Each drive wheel of an indoor robot turns on a fixed axle that stands out from the motor housing. Measure z outward from the bottom of the housing's recess.

- Recess: 22 mm bore, 6 mm deep. An M8 screw comes through its floor from behind and reaches 12.5 mm past it.
- Two 6003 bearings (17 × 35 × 10 mm) sit with their inner rings at z = 12.5 to 22.5 and 38 to 48. Both go on from the outer end and must be held there by a standard retaining ring.
- The wheel's closed cover begins at z = 55.
- Load: 350 N across the axis at z = 36, plus 50 N along the axis at the tyre's tread, 82.5 mm out. Their moments may add.
- Air carries disinfectant fog at times.
- Needed: 400 a year.

Everything here is concentric, so the axle is turned from bar in one piece. Stainless 303 cuts freely and needs no plating on its fits.

The 21.97 mm foot centres in the recess and runs on to z = 12.5, where its shoulder stops the first bearing. The 17 mm journal carries both bearings. A groove 16.2 mm across and 1.1 mm wide starts at z = 48 for a DIN 471 ring, and the axle ends at 51.5, clear of the cover.

An M8 thread 16 mm deep in the foot takes the screw with depth to spare. It runs past the shoulder, so that is the section to check: the moment is 350 × 23.5 + 50 × 82.5 = 12,350 N mm, and a 17 mm round with an 8 mm hole has a modulus of 459 mm³. That gives 27 MPa, low for this steel. The groove lies beyond both bearings, where the axle carries no bending.

CAD program (FreeCAD, mm):

```python
"""Axle."""

import FreeCAD as App
import Part
from FreeCAD import Vector

PITCH = {3: 0.5, 4: 0.7, 5: 0.8, 6: 1, 8: 1.25, 16: 1.5, 20: 1.5}
TAP_DRILL = {3: 2.5, 4: 3.3, 5: 4.2, 6: 5, 8: 6.8, 16: 14.5, 20: 18.5}
LEAD_IN = 0.5
HOUSING_AT = 146
HOUSING_FLOOR = 14
AXLE_SEAT = 22
AXLE_SINK = 6
BEARING = (17, 35, 10)  # 6003
HUB_AT = 166.5
BEARING_SPAN = 25.5
AXLE_AT, AXLE_END = HOUSING_AT + HOUSING_FLOOR - AXLE_SINK, 205.5
CLIP_AT, CLIP_GROOVE = HUB_AT + BEARING_SPAN + BEARING[2], (16.2, 1.1)  # DIN 471 17 x 1


def drill_depth(d, depth):
    """The core hole under a blind thread."""
    return depth + 3 * PITCH[d]


def tapped(d, depth):
    """A blind thread from the origin up."""
    thread = Part.makeCylinder(d / 2, depth)
    core = Part.makeCylinder(TAP_DRILL[d] / 2, drill_depth(d, depth))
    return thread.fuse(core)


def axle_outside():
    seat, r, shoulder, end = AXLE_SEAT / 2 - 0.015, BEARING[0] / 2, HUB_AT - AXLE_AT, AXLE_END - AXLE_AT
    return Part.makeCone(seat - LEAD_IN, seat, LEAD_IN).multiFuse([
        Part.makeCylinder(seat, shoulder - LEAD_IN, Vector(0, 0, LEAD_IN)),
        Part.makeCylinder(r, end - 1 - shoulder, Vector(0, 0, shoulder)),
        Part.makeCone(r, r - 1, 1, Vector(0, 0, end - 1)),
    ]).removeSplitter()


root, z, wide = CLIP_GROOVE[0] / 2, CLIP_AT - AXLE_AT, CLIP_GROOVE[1]
groove = Part.makeCylinder(AXLE_SEAT, wide, Vector(0, 0, z)).cut(Part.makeCylinder(root, wide, Vector(0, 0, z)))
axle = axle_outside().cut(groove)
axle = axle.cut(tapped(8, 16)).removeSplitter()

result = axle
Part.show(result)
```
